- Closes the forward end of an underwater boat motor and lets its lead in.
- Housing: 70 mm flange with four M4 threads on a 31 mm radius; mouth 54 mm across and 9 mm deep. Datum: the flange's face.
- A bearing shield, 52 mm across, sits 9 mm inside. If its press fit slips, the cap must stop it against 108 N.
- Three wires cross the shield on a 20 mm radius and have to gather into one 10 mm lead on the axis.
- The lead's gland has an M16 × 1.5 thread, 8 mm long.
- Seal: O-ring, 50 × 2 mm.
- The surrounding fairing leaves a 75 mm round space.
- Fresh water, normally about 0.1 m deep; the motor warms and cools. Yearly need: 120.

Everything here is round and concentric, so I turn it from 6061 bar and drill four 4.5 mm bolt holes in a jig.

A 70 mm flange, 5 mm thick, matches the housing. The 53.92 mm spigot reaches 8.8 mm in, 0.2 mm short of the bearing shield, and so backs it up.

The O-ring sits in a groove 50.8 mm across and 2.7 mm wide. Against the 54 mm bore it has 1.6 mm of room, which squeezes the 2 mm cord by 20%. Sealing on the bore means that bolt tension does not set the squeeze.

Ahead of the flange the cap narrows to 50 mm and runs on to 22 mm. A 44 mm hollow, 22 mm deep, gives the three wires room to spread from the lead to their holes. The 9 mm end wall holds the full length of the gland's thread.

CAD program (CadQuery, mm):

```python
"""Motor cap."""

import cadquery as cq

flange_d = 70
mouth_d = 54
mouth_l = 9
cap_bolt_r = 31
cap_t, cap_l, cap_d, cap_room_d, cap_floor, cap_spigot_l = 5, 22, 50, 44, 9, 8.8
groove_at, groove_w, groove_d = 4.5, 2.7, 50.8  # O-ring 50 x 2
clear = {3: 3.4, 4: 4.5, 5: 5.5, 6: 6.6, 8: 9}

spigot = mouth_d - 0.08

barrel = cq.Workplane("XY", origin=(0, 0, -cap_l)).circle(cap_d / 2).extrude(cap_l - cap_t).faces("<Z").edges().chamfer(0.8)
flange = cq.Workplane("XY", origin=(0, 0, -cap_t)).circle(flange_d / 2).extrude(cap_t).faces("<Z").edges().chamfer(0.8)
plug = cq.Workplane("XY").circle(spigot / 2).extrude(cap_spigot_l).faces(">Z").edges().chamfer(0.8)
groove = cq.Workplane("XY", origin=(0, 0, groove_at - groove_w / 2)).circle(flange_d / 2).circle(groove_d / 2).extrude(groove_w)

gland = cq.Workplane("XY", origin=(0, 0, -cap_l)).circle(16 / 2).extrude(cap_floor)  # M16 x 1.5 for the gland
room = cq.Workplane("XY", origin=(0, 0, cap_floor - cap_l)).circle(cap_room_d / 2).extrude(cap_l - cap_floor + mouth_l)
pod_bolts = cq.Workplane("XY", origin=(0, 0, -cap_t)).polarArray(cap_bolt_r, 45, 360, 4).circle(clear[4] / 2).extrude(cap_t)

cap = barrel.union(flange).union(plug.cut(groove)).cut(gland).cut(room).cut(pod_bolts)

result = cap
```
